Close one sloping bay in the belly of a simulator cabin. Taking the middle of the rim tube's underside as datum, the bay runs down 525 mm and inward 410 mm to the top of the floor frame. Two struts border it. Their centrelines lie 330 mm to each side of the middle at the rim and 90 mm at the floor, and their upright side faces stand 30 mm in from those centrelines, measured square to them in plan. The struts carry the cabin's load. The panel has to keep objects out and bear a fitter's push of 500 N anywhere. Everything around it is welded aluminium. Six panels a year, used indoors.

Since the struts carry the structure, the panel can be plain sheet: 5052-H32, which welds well, laser cut flat with no bends.

Its outline is the bay itself, a trapezoid 588 mm wide at the rim, 110 mm at the floor and 664 mm along the slope. The laser cuts square edges while the neighbours meet the sheet at an angle. I therefore hold each edge back until its nearer corner clears by 0.1 mm. The panel drops in without filing, and the weld fills the wedge that is left.

Thickness follows from the push. Halfway up, a strip 349 mm long and about as wide, held at both welds, bends with 500 × 349 / 8 = 21.8 N m. In 3 mm sheet that is about 42 MPa. The panel weighs 1.9 kg.

The part in OpenSCAD (millimetres):

```openscad
// Node panel, drawn flat: x runs along the rim, y down the slope, z up and into the cabin.
//
// The origin lies at half the sheet's thickness, on the rim tube's underside and one strut's
// centreline, 330 mm to the side of the rim's middle.

$fn = 96;

PLATE_T = 25;  // with NODE_T and AXIS_H they add up to the height of the rim's underside
AXIS_H = 115;
NODE_T = 20;
SLIM_H = 60;  // the strut's box tube, across its flanks
RIM_LOW = AXIS_H + PLATE_T + NODE_T;
DECK_TOP = -365;
RIM_A = [1870, 330];
DECK_A = [1460, 90];  // the foot of a strut's centreline, on the floor frame; RIM_A is its head
SKIN_T = 3;
GAP = 0.1;  // between the panel's edges and the rim, deck and struts

rise = RIM_LOW - DECK_TOP;
run = RIM_A.x - DECK_A.x;
lean = RIM_A.y - DECK_A.y;  // the strut's sideways run from rim to deck
slope = norm([run, rise]);  // from rim to deck, along the panel
strut_plan = norm([run, lean]);  // the strut's length in plan

// The sheet's thickness meets rim, deck and flanks at a slant, so its edges stand back further.
end_inset = (GAP * slope + SKIN_T / 2 * run) / rise;
flank_slant = lean * rise / (strut_plan * slope);
side_inset = (SLIM_H / 2 + GAP + SKIN_T / 2 * flank_slant) * strut_plan / run;

// The panel's edge along the strut at x = 0, at a distance y down the slope
function side_x(y) = side_inset + lean * y / slope;

// A belly panel, trimmed to rim, deck and the flanks that it is welded to.
module panel() {
    top = end_inset;
    bottom = slope - end_inset;
    width = 2 * RIM_A.y;

    linear_extrude(height = SKIN_T, center = true)
        polygon([
            [side_x(top), top],
            [width - side_x(top), top],
            [width - side_x(bottom), bottom],
            [side_x(bottom), bottom]
        ]);
}

panel();
```
